The front of a wall bed cabinet is four equal rows high. This is the plain row, three per cabinet, 3,000 a year. With the bed down it becomes the underside.

The opening is 1,524 mm wide and runs from 70 to 2,162 mm above the floor. An even gap of 3 to 5 mm is wanted all round the whole front, with only hairline seams between rows. Behind the front stand three steel rails, at the centre line and at ±727.5 mm. Each has holes for 4.2 x 16 mm screws 160 mm above and below the row's middle; the screws pass a 2 mm wall first.

White gloss, no fixings in view. The rails carry the sleepers, so this part bears only its own weight, the pull of up to 100 N that opens the bed and, in the top row, the push of the two bumpers behind it that stop the bed as it shuts, about 60 N in all. No piece over 25 kg.

With a 4 mm gap the front is 1,516 x 2,084 mm, so each row is 521 mm high and the rows butt together. The 1 mm chamfer round the face turns each butt joint into a fine, regular line and protects the lacquer at the edges.

I use 18 mm MDF, sawn, bored and lacquered white gloss. It machines to a clean edge, and a panel weighs about 11 kg.

Six screws hold it from behind, two on each rail. Their 3 mm pilots are 15 mm deep: a 16 mm screw enters by 14, and 3 mm of board remain under the gloss face. The outer pilots are 30 mm from the panel's ends, well away from splitting the edge.

The part in CadQuery (millimetres):

```python
"""Front panel, lying face down: the origin is the middle of its bored back, y runs up the front, and the gloss face is at z = -18."""

import cadquery as cq

WIDTH = 1560
HEIGHT = 2180
BOARD = 18
EDGE_BREAK = 1
PLINTH_H, GAP, FRONTS = 70, 4, 4
INSIDE, CEILING = WIDTH / 2 - BOARD, HEIGHT - BOARD
FRONT_W, FRONT_H = 2 * (INSIDE - GAP), (CEILING - PLINTH_H - 2 * GAP) / FRONTS
SCREW_PILOT = 3
PILOT_DEPTH = 15
PLATE_T = 10
ARM_T = 10
BUSH_FLANGE = 1.5
ARM_GAP = 0.5
PLATE_X = INSIDE - PLATE_T
ARM_X = PLATE_X - ARM_GAP - BUSH_FLANGE - ARM_T
RAIL_W = 25
FRONT_SCREW_PITCH = 320
RAIL_X = ARM_X - RAIL_W / 2

board = (
    cq.Workplane("XY")
    .rect(FRONT_W, FRONT_H)
    .extrude(-BOARD)
    .faces("<Z")
    .edges()
    .chamfer(EDGE_BREAK)
    .faces(">Z")
    .workplane(origin=(0, 0, 0))
    .rarray(RAIL_X, FRONT_SCREW_PITCH, 3, 2)
    .hole(SCREW_PILOT, PILOT_DEPTH)
)

result = board
```
